This fixed axle carries the drive hub of a rubber track. Two are needed a year.

Distances run outward from the outer face of the side beam, a steel tube 40 wide with 3 mm walls, which is bored to suit the axle. The hub begins at 7 and turns on two sealed bearings: a 6007 (35 × 62 × 14) from 15 to 29, and a 6205 (25 × 52 × 15) from 137.5 to 152.5. Between them the hub's bore is 46. An end washer with an M8 countersunk screw holds the outer bearing's inner ring.

At the peak torque of 225 Nm the track pulls with 2.4 kN at 145, and the drive belt with 3.9 kN at 29. Take both as acting in the same direction, and leave margin for the track's preload. The hall is dusty, and the axle must never work loose in the beam.

An axle that must not loosen in a thin-walled tube is best welded into both walls. That calls for a weldable steel, and S355 has the strength. It is turned from bright bar, 197 long.

The part in the beam is 50 across and stands 5 proud of the inner face for a weld. It ends where the hub begins. A 42 shoulder then locates the 6007, and a 33 length leads to the shoulder of the 25 journal.

The highest stress is at the step down to 35. The outer bearing takes 2.58 kN at 130 mm, and the inner one 3.7 kN at 7 mm: 361 Nm / 4,209 mm³ = 86 MPa. That is about a quarter of the yield strength, which leaves room for preload.

The journal stops 0.5 short of the bearing's face, so the washer clamps the ring and not the axle. The end has an M8 hole, 24 deep.

The part in FreeCAD (millimetres):

```python
"""Sprocket axle."""

import FreeCAD as App
import Part
from FreeCAD import Vector

Z = Vector(0, 0, 1)
TRACK_Y = 360
JOURNAL = 25
BEARING_W = 15
SPROCKET_T = 15
STUB_D = 50
DRIVE_BEARING = (35, 62, 14)
PULLEY_Y = 222
DRIVE_HUB_L, DRIVE_SEAT = TRACK_Y + SPROCKET_T / 2 - PULLEY_Y, 8
BEAM_Y = 195
STUB_Y = BEAM_Y - 25


def axle(steps, end):
    """From inside the side beam out to the end of the last journal. z = 0 is the inner end, 45 inside the beam's outer face.
    steps: each diameter before that, and the y at which it ends; y runs from the machine's middle, and the beam's outer face lies at y = 215."""
    pieces, z = [], 0
    for d, y in [*steps, (JOURNAL, end - 0.5)]:
        top = y - STUB_Y
        pieces.append(Part.makeCylinder(d / 2, top - 0.5 - z, Vector(0, 0, z), Z))
        pieces.append(Part.makeCone(d / 2, d / 2 - 0.5, 0.5, Vector(0, 0, top - 0.5), Z))
        z = top
    body = pieces[0].multiFuse(pieces[1:]).removeSplitter()
    return body.cut(Part.makeCylinder(8 / 2, 24, Vector(0, 0, z), -Z))


bore, _, width = DRIVE_BEARING
shoulder, end = PULLEY_Y + DRIVE_SEAT, PULLEY_Y + DRIVE_HUB_L

result = axle([(STUB_D, PULLEY_Y), (bore + 7, shoulder), (bore, shoulder + width + 10), (bore - 2, end - BEARING_W)], end)
Part.show(result)
```
